- Front door of a switchgear panel's low-voltage room; carries its instruments.
- Datum: x from the panel's left side, z from the floor, frame front at y = 0. Door face 22 mm in front.
- Frame faces behind: posts x 0 to 30 and 870 to 900; rails z 1523 to 1583 and 2100 to 2160. A fixed header begins at z = 2130.
- Hinges on the right: axis x = 893.5, z = 1660 and 2030; swing 110°.
- Foam seal, 15 wide and 25 thick, squeezed by a fifth.
- Cut-outs: meters 112 x 112 at (259, 1932) and (641, 1932); relay 122 x 208 at (450, 1924); display 102 x 64 at (690, 1739).
- 22 mm devices: (411, 1737), (488, 1737), (565, 1737), (334, 1657), (488, 1657); lock (87, 1842).
- M8 studs at x = 257 and 334, z = 1715 and 1745.
- Instruments weigh 3.5 kg. IP3X.
- 400 a year; no press tools.

The many cut-outs decide the process: a laser makes them all in one run, and no punch is needed for 400 doors a year. The sheet is 2 mm DC01, folded to a tray of 876 x 565 mm.

The size lets the seal lie on posts and rails all round, and leaves 3 mm below the header. With the face 22 mm out and 2 mm of sheet, 20 mm remains for the 25 mm foam, which gives the squeeze of a fifth. The flanges are 20.5 mm deep. They stop 1.5 mm before the frame, so a 2.5 mm wire gets past them only at the 3 mm corner reliefs.

The right flange also takes the hinges. With its instruments the door weighs about 12 kg, so each hinge is pulled sideways with 118 N x 443 / 370 = 141 N.

Between the relay and each meter 74 mm of sheet is left. Round devices get 22.5 mm holes and the studs 8.5 mm.

The part in CadQuery (millimetres):

```python
"""Relay door.

Origin: the middle of the door's face, 450 from the panel's left side and 1844.5 above the floor.
x points to the right, y up and z out of the front.
"""

import cadquery as cq

WIDTH = 900
MIDDLE = WIDTH / 2
SHEET, CORNER_GAP = 2, 0.2
PROUD = 22
DOOR_GAP = 1.5
RELAY_DOOR = (12, 888, 1562, 2127)
LOCKS = {"relay door": (87, 1842), "breaker door": (230, 1237), "cable door": (230, 338), "hatch": (658, 936)}
METER_CUT = 112
METERS = [(259, 1932), (641, 1932)]
RELAY_CUT = (122, 208)
RELAY_AT = (MIDDLE, 1924)
DISPLAY_CUT = (102, 64)
DISPLAY_AT = (690, 1739)
DEVICE_X, DEVICE_Z = [257 + 77 * k for k in range(5)], (1737, 1657)
TEST_LINKS = [(x, DEVICE_Z[0] - 7) for x in DEVICE_X[:2]]
TEST_LINK_PITCH = 30
LAMPS = {colour: (x, DEVICE_Z[0]) for colour, x in zip(("White", "Green", "Red"), DEVICE_X[2:])}
MOTOR_SWITCH_AT, CONTROL_SWITCH_AT = (DEVICE_X[1], DEVICE_Z[1]), (DEVICE_X[3], DEVICE_Z[1])
DEVICE_HOLE = 22.5  # 22 mm hole, IEC 60947-5-1


def less(point, origin):
    return point[0] - origin[0], point[1] - origin[1]


def centre_of(field):
    return (field[0] + field[1]) / 2, (field[2] + field[3]) / 2


def size_of(field):
    return field[1] - field[0], field[3] - field[2]


def channel(plane, wide, long, deep, thick):
    """A folded channel with its back on z = 0 and its legs toward -z, with an inside radius of one thickness."""
    x, bend = wide / 2, 2 * thick
    return (
        cq.Workplane(plane)
        .moveTo(-x, -deep)
        .vLineTo(-bend)
        .tangentArcPoint((bend, bend))
        .hLineTo(x - bend)
        .tangentArcPoint((bend, -bend))
        .vLineTo(-deep)
        .hLineTo(x - thick)
        .vLineTo(-bend)
        .tangentArcPoint((-thick, thick))
        .hLineTo(bend - x)
        .tangentArcPoint((-thick, -thick))
        .vLineTo(-deep)
        .close()
        .extrude(long / 2, both=True)
    )


def tray(wide, high, deep, thick=SHEET):
    """A sheet with its face on z = 0 and four flanges toward -z that close the corners."""
    relief = 2.5 * thick
    flanges = cq.Workplane("XY", origin=(0, 0, -deep))
    sides = (
        flanges.pushPoints([(side * (wide - thick) / 2, 0) for side in (-1, 1)])
        .rect(thick, high - 2 * (thick + CORNER_GAP))
        .extrude(deep - relief)
    )
    ends = (
        cq.Workplane("XY", origin=(0, 0, -deep))
        .pushPoints([(0, side * (high - thick) / 2) for side in (-1, 1)])
        .rect(wide - thick, thick)
        .extrude(deep - relief)
    )
    return (
        channel("XZ", wide, high - 2 * relief, deep, thick)
        .union(channel("YZ", high, wide - 2 * relief, deep, thick))
        .union(sides)
        .union(ends)
    )


def on(*spots):
    return [less(spot, centre_of(RELAY_DOOR)) for spot in spots]


result = (
    tray(*size_of(RELAY_DOOR), PROUD - DOOR_GAP)
    .copyWorkplane(cq.Workplane("XY"))
    .pushPoints(on(*METERS))
    .rect(METER_CUT, METER_CUT)
    .cutBlind(-SHEET)
    .pushPoints(on(RELAY_AT))
    .rect(*RELAY_CUT)
    .cutBlind(-SHEET)
    .pushPoints(on(DISPLAY_AT))
    .rect(*DISPLAY_CUT)
    .cutBlind(-SHEET)
    .pushPoints(on(*LAMPS.values(), MOTOR_SWITCH_AT, CONTROL_SWITCH_AT, LOCKS["relay door"]))
    .hole(DEVICE_HOLE)
    .pushPoints(on(*[(x, z + side * TEST_LINK_PITCH / 2) for x, z in TEST_LINKS for side in (-1, 1)]))
    .hole(8.5)
)
```
